- The upright part of a robot's cross slide: it runs on a guide at the boom's side and carries the arm's mounting plate.
- Datum: the side guide's centreline; y along the boom from the slide's middle.
- Two runner blocks at y ±118, each 100 high, with M10 threads on 62 along × 82 high.
- The slide's top plate rests on this part at height 283.
- The arm's mounting plate, 25 thick, joins the outer face with its underside at −80.5, braced by ribs above and knees below that reach −150.
- A striker bar joins the inner face between heights 105 and 165.
- Load: the arm presses the two blocks with 6 kN in all.
- 60 a year.

The blocks need one true plane, yet the plate sits in a weldment that will pull. So the cheek is laser-cut from 25 mm S355, welded into the slide and stress-relieved, and only then is its seat ground 0.5 deep. The seat is a band 104 high across the full width, so the wheel runs straight through over both blocks.

The arm tries to swing the plate about its upper edge: 6 kN × 283 mm = 1.7 kN m. Over a width of 366 and a thickness of 25 that is 45 MPa, even without the ribs.

- The width of 366 covers both blocks.
- The height of 433 runs from the top plate down to the foot of the knees.
- Eight holes of 11 let M10 screws enter from outside, so the slide can be bolted to blocks already on their guide.

The seat is masked for painting.

The part in build123d (millimetres):

```python
"""Slide cheek. z counts from the floor and x from the boom's middle; the brief's datum, the side guide's centreline, lies at z = 3290."""

import math
from collections import namedtuple
from build123d import *

def grid(us, vs):
    return [(u, v) for u in us for v in vs]


def both(*sizes):
    return sorted(way * size for size in sizes for way in (-1, 1))


def shifted(spots, *origins):
    return [(u + du, v + dv) for du, dv in origins for u, v in spots]


CLEAR = {3: 3.4, 4: 4.5, 5: 5.5, 6: 6.6, 8: 9, 10: 11, 12: 13.5, 16: 17.5, 20: 22}  # ISO 273, medium
SEAT_STOCK = 0.5
Guide = namedtuple("Guide", "width height screw sink pitch block_width block_height block_length flange_length block_screw block_holes")
Y_GUIDE = Guide(34, 29, 8, 12, 80, 100, 48, 112, 80, 10, grid(both(31), both(41)))  # ISO 12090-1 size 35, flanged block
BOOM_X = 130
BOOM_TOP = 3516
Y_PAD_T = 10 - SEAT_STOCK
TOP_GUIDE_X, SIDE_GUIDE_Z = 90, 3290
SLIDE_HALF = 183
SLIDE_T = 25
SADDLE_Z, CHEEK_X = (face + Y_PAD_T + Y_GUIDE.block_height - SEAT_STOCK for face in (BOOM_TOP, BOOM_X))
SLIDE_FOOT = 3140
Y_BLOCK_SEAT = Y_GUIDE.block_width + 4
Y_BLOCKS = both(118)
AXES = {"x": Vector(1, 0, 0), "y": Vector(0, 1, 0), "z": Vector(0, 0, 1)}
CUT = Mode.SUBTRACT


def across(axis, level):
    return {"x": Plane.YZ.offset(level), "y": Plane.XZ.offset(-level), "z": Plane.XY.offset(level)}[axis]


def outline(corners):
    """A face through corners (u, v), or (u, v, radius) where they are rounded."""
    spots, turns = [Vector(*c[:2]) for c in corners], []
    for k, (corner, here) in enumerate(zip(corners, spots)):
        back, on = (spots[k - 1] - here).normalized(), (spots[(k + 1) % len(spots)] - here).normalized()
        radius, half = corner[2] if len(corner) > 2 else 0, math.acos(max(-1, back.dot(on))) / 2
        leg = radius / math.tan(half)
        turns.append([here + back * leg, here + (back + on).normalized() * (radius / math.sin(half) - radius), here + on * leg] if radius else [here])
    edges = []
    for turn, following in zip(turns, turns[1:] + turns[:1]):
        edges += [Edge.make_three_point_arc(*turn)] if len(turn) == 3 else []
        edges += [Edge.make_line(turn[-1], following[0])] if (turn[-1] - following[0]).length > 1e-6 else []
    face = Face(Wire(edges))
    return face if face.normal_at().Z > 0 else -face


def frame(u0, u1, v0, v1, radius=0):
    return [(u0, v0, radius), (u1, v0, radius), (u1, v1, radius), (u0, v1, radius)]


def prism(axis, corners, start, end, mode=Mode.ADD, taper=0):
    with BuildSketch(across(axis, start)) as sketch:
        add(outline(corners))
    return extrude(sketch.sketch, amount=abs(end - start), dir=AXES[axis] * math.copysign(1, end - start), taper=taper, mode=mode)


def block(x, y, z, radius=0, mode=Mode.ADD):
    return prism("z", frame(*x, *y, radius), *z, mode)


def rounds(axis, d, spots, start, end, mode=Mode.ADD):
    with BuildSketch(across(axis, start)) as sketch:
        with Locations(*spots):
            Circle(d / 2)
    return extrude(sketch.sketch, amount=abs(end - start), dir=AXES[axis] * math.copysign(1, end - start), mode=mode)


def holes(axis, d, spots, start, end):
    rounds(axis, d, spots, start, end, CUT)


SADDLE_SEAT, CHEEK_SEAT = ((middle - Y_BLOCK_SEAT / 2, middle + Y_BLOCK_SEAT / 2) for middle in (TOP_GUIDE_X, SIDE_GUIDE_Z))

with BuildPart() as plate:
    block((CHEEK_X, CHEEK_X + SLIDE_T), both(SLIDE_HALF), (SLIDE_FOOT, SADDLE_Z))
    block((CHEEK_X, CHEEK_X + SEAT_STOCK), both(SLIDE_HALF), CHEEK_SEAT, mode=CUT)
    holes("x", CLEAR[10], shifted(Y_GUIDE.block_holes, *grid(Y_BLOCKS, [SIDE_GUIDE_Z])), CHEEK_X, CHEEK_X + SLIDE_T)

result = plate.part
```
